- Removable rear lid of a small servo motor, opened to reach the resolver.
- Datum: the shield's rear face; plus is rearward. Angles anticlockwise from the right, seen from the rear.
- Shield: 55 mm square with clipped corners; 50 mm recess, 2.4 mm deep, to centre the lid; O-ring 50 x 1 in a rebate 0.8 mm deep, to be pressed by a flat face. M3 threads 5.5 mm deep at R29, 38° and every 90°. Four M3 corner screws from the front end level with its rear face, 23.3 mm across and 23.3 mm up or down from the middle.
- Under the lid: a turning screw head, 9.5 mm across, up to +6.75; a plug socket up to +6.2, with leads out to R21; three clamps out to R23.4 at −1.2; their screw heads out to R22.5 at +0.8.
- The motor may end at +30.
- IP65, up to 125 °C, no working load.
- 3,000 a year.

With no load to carry, the lid only has to clear what lies under it and press evenly on its O-ring. I die-cast it in A380 and turn just the sealing face and the lip.

It is 10 mm high with a 2 mm floor, which leaves 1.25 mm over the turning screw head. The lip is 2 mm long and 49.96 mm across, so it centres in the recess with 0.02 mm a side. Inside, the room starts at 47.6 mm, wide enough for the clamps, and narrows by 3° a side so that the die's core pulls out.

The four screws stand in solid metal, with their heads sunk 3 mm and flush with the back. An M3 x 12 then reaches 5 mm into the thread. Beside each screw a pocket 6.5 mm deep cores out the corner and keeps the casting's walls even.

The part in OpenSCAD (millimetres):

```openscad
// Rear cover. Origin: the middle of the sealing face.

$fn = 192;

FRAME = 55;
REAR_CHAMFER = 2.8;  // the clipped corners of shield and cover
REAR_BLEND_R = 1.5;
COVER_AT = 130;
BODY_LENGTH = 140;
DRAFT = 1.5;  // die castings, outside and inside
CORE_DRAFT = 3;
EDGE = 0.3;  // a broken edge
SLIDE_FIT = 0.02;  // the lip's play in the recess, on each side
CLEARANCE = 3.4;
COUNTERBORE_D = 5.8;
TIE_OFFSET = 23.3;
RECESS_D = 50;
COVER_THICK = BODY_LENGTH - COVER_AT;
COVER_EDGE_R = 1;
COVER_WALL = 2;
COVER_ROOM_D = 47.6;
COVER_ROOM_R = 1.5;
COVER_LIP_D = RECESS_D - 2 * SLIDE_FIT;
COVER_LIP_LENGTH = 2;
COVER_SCREW_R = 29;
COVER_SCREW_ANGLE = 38;
COVER_SCREW_SUNK = 3;
COVER_POCKET = [8.4, 4.4];  // cores the corners out
COVER_POCKET_DEPTH = 6.5;

eps = 0.01;
ARC_STEPS = 24;

// The rounded top corner of a drafted half section; foot is the wall's radius at z = 0.
function rounded_top(foot, top, draft, r) =
    let (x = foot - (top - r) * tan(draft) - r / cos(draft))
    [for (i = [0 : ARC_STEPS])
        let (a = draft + (90 - draft) * i / ARC_STEPS)
        [x + r * cos(a), top - r + r * sin(a)]];

// One blended corner of the shell, drafted and rounded at the top.
module corner_post() {
    rotate_extrude()
        polygon(concat(
            [[0, 0], [REAR_BLEND_R, 0]],
            rounded_top(REAR_BLEND_R, COVER_THICK, DRAFT, COVER_EDGE_R),
            [[0, COVER_THICK]]
        ));
}

module cover_shell() {
    across = FRAME / 2 - REAR_BLEND_R;
    along = FRAME / 2 - REAR_CHAMFER - REAR_BLEND_R * tan(22.5);
    hull()
        for (angle = [0 : 90 : 270], side = [-1, 1])
            rotate(angle)
                translate([across, side * along, 0])
                    corner_post();
}

module cover_lip() {
    lip = COVER_LIP_D / 2;
    rotate_extrude()
        polygon([
            [0, eps],
            [lip, eps],
            [lip, EDGE - COVER_LIP_LENGTH],
            [lip - EDGE, -COVER_LIP_LENGTH],
            [0, -COVER_LIP_LENGTH]
        ]);
}

// What the die's core forms in the cover: the room for the resolver's screw
// and clamps, and a pocket in each corner.
function room_wall(z) = COVER_ROOM_D / 2 - (z + COVER_LIP_LENGTH) * tan(CORE_DRAFT);

module cover_rooms() {
    room_floor = COVER_THICK - COVER_WALL;
    mouth = -COVER_LIP_LENGTH - 1;
    rotate_extrude()
        polygon(concat(
            [[0, mouth], [room_wall(mouth), mouth]],
            rounded_top(room_wall(0), room_floor, CORE_DRAFT, COVER_ROOM_R),
            [[0, room_floor]]
        ));

    length = COVER_POCKET[0];
    width = COVER_POCKET[1];
    depth = COVER_POCKET_DEPTH + 1;
    for (angle = [0 : 90 : 270])
        rotate(angle)
            hull()
                for (x = [TIE_OFFSET - (length - width), TIE_OFFSET])
                    translate([x, TIE_OFFSET, -1])
                        cylinder(h = depth, r1 = width / 2, r2 = width / 2 - depth * tan(CORE_DRAFT));
}

module cover_screw_holes() {
    for (k = [0 : 3])
        rotate(COVER_SCREW_ANGLE + 90 * k)
            translate([COVER_SCREW_R, 0, 0]) {
                translate([0, 0, -eps])
                    cylinder(h = COVER_THICK + 2 * eps, d = CLEARANCE);
                translate([0, 0, COVER_THICK - COVER_SCREW_SUNK])
                    cylinder(h = COVER_SCREW_SUNK + eps, d = COUNTERBORE_D);
            }
}

difference() {
    union() {
        cover_shell();
        cover_lip();
    }
    cover_rooms();
    cover_screw_holes();
}
```
